- The dish on which the sample vessel stands in a balance that reads 0.1 mg.
- Vessels: flat bases up to 70 mm across, 220 g at most.
- Below: a round hub, 38 mm across, is bonded to the middle of the underside. Take that underside as the datum.
- The chamber floor lies 9.5 mm under the datum. Keep at least 5 mm of air above it, since the pan sinks 1 mm when overloaded.
- Overload: 50 N from a hand on the middle, over the hub.
- Dead weight loads the weighing lever: 40 g at most.
- Small spills should stay on the pan. It is lifted out by its edge and wiped with water or 70% ethanol.
- 20,000 a year.

Spills, ethanol and daily wiping point to bare stainless steel, and 40 g points to thin sheet. I blank and draw 0.5 mm 304, which comes to about 29 g.

A flat sheet that thin would be floppy at the edge and would let drops run off. So the floor, flat over 78 mm, rises 1.2 mm to a raised rim, and the edge turns down into a skirt. Together they stiffen the pan, keep drops on it and turn the cut edge down, away from the wiping cloth. The whole is 90 mm across.

The skirt ends 2.5 mm below the underside, which leaves 7 mm to the chamber floor, or 6 mm when the pan is pushed down. The edge has an inside radius of 1.5 mm, three times the sheet, so that it draws without cracking. Two small nibs are pressed into the rim in the same tool. Polishing follows.

The skirt turns the cut edge away from the cloth, but not from the fingers that lift the pan out. Left square and with its burr on, that edge can cut. So before the polishing an abrasive brush takes off the burr and rounds both corners of the edge to a radius of at least 0.1 mm.

The part in OpenSCAD (millimetres):

```openscad
// Pan.

$fn = 180;

PAN_D = 90;
PAN_T = 0.5;
PAN_RIM = 1.2;
PAN_SKIRT = 2.5;
PAN_EDGE = 0.1;  // least radius at both corners of the cut edge, which fingers meet: deburr and brush round
eps = 0.01;

// Cap of a sphere of radius r, from latitude 20 up, with its top at z = 0.
module nib(r) {
    translate([0, 0, -r])
        rotate_extrude()
            polygon(concat(
                [[0, r * sin(20)]],
                [for (a = [20 : 5 : 90]) r * [cos(a), sin(a)]]
            ));
}

// What lies under the pan's top (t = PAN_T) or under its underside (t = 0): a dished floor, a rolled rim and two nibs.
module pan_form(t, skirt = PAN_SKIRT) {
    r = PAN_D / 2 - PAN_T + t;
    roll = 1.5 + t;
    edge = t > 0 ? PAN_EDGE : -PAN_EDGE;  // at the cut edge the outside narrows and the inside widens

    rotate_extrude()
        polygon(concat(
            [[0, -skirt], [r - edge, -skirt]],
            [for (a = [0 : 30 : 90])
                [r - edge * (1 - sin(a)), -PAN_SKIRT + PAN_EDGE * (1 - cos(a))]],
            [for (a = [0 : 5 : 90])
                [r - roll + roll * cos(a), PAN_RIM + t - roll + roll * sin(a)]],
            [[42 - t / 6, PAN_RIM + t], [39 - t / 6, t], [0, t]]
        ));

    for (a = [0, 180])
        rotate([0, 0, a])
            translate([40.5, 0, PAN_RIM + t])
                nib(2.6 + t);
}

difference() {
    pan_form(PAN_T);
    pan_form(0, PAN_SKIRT + eps);
}
```
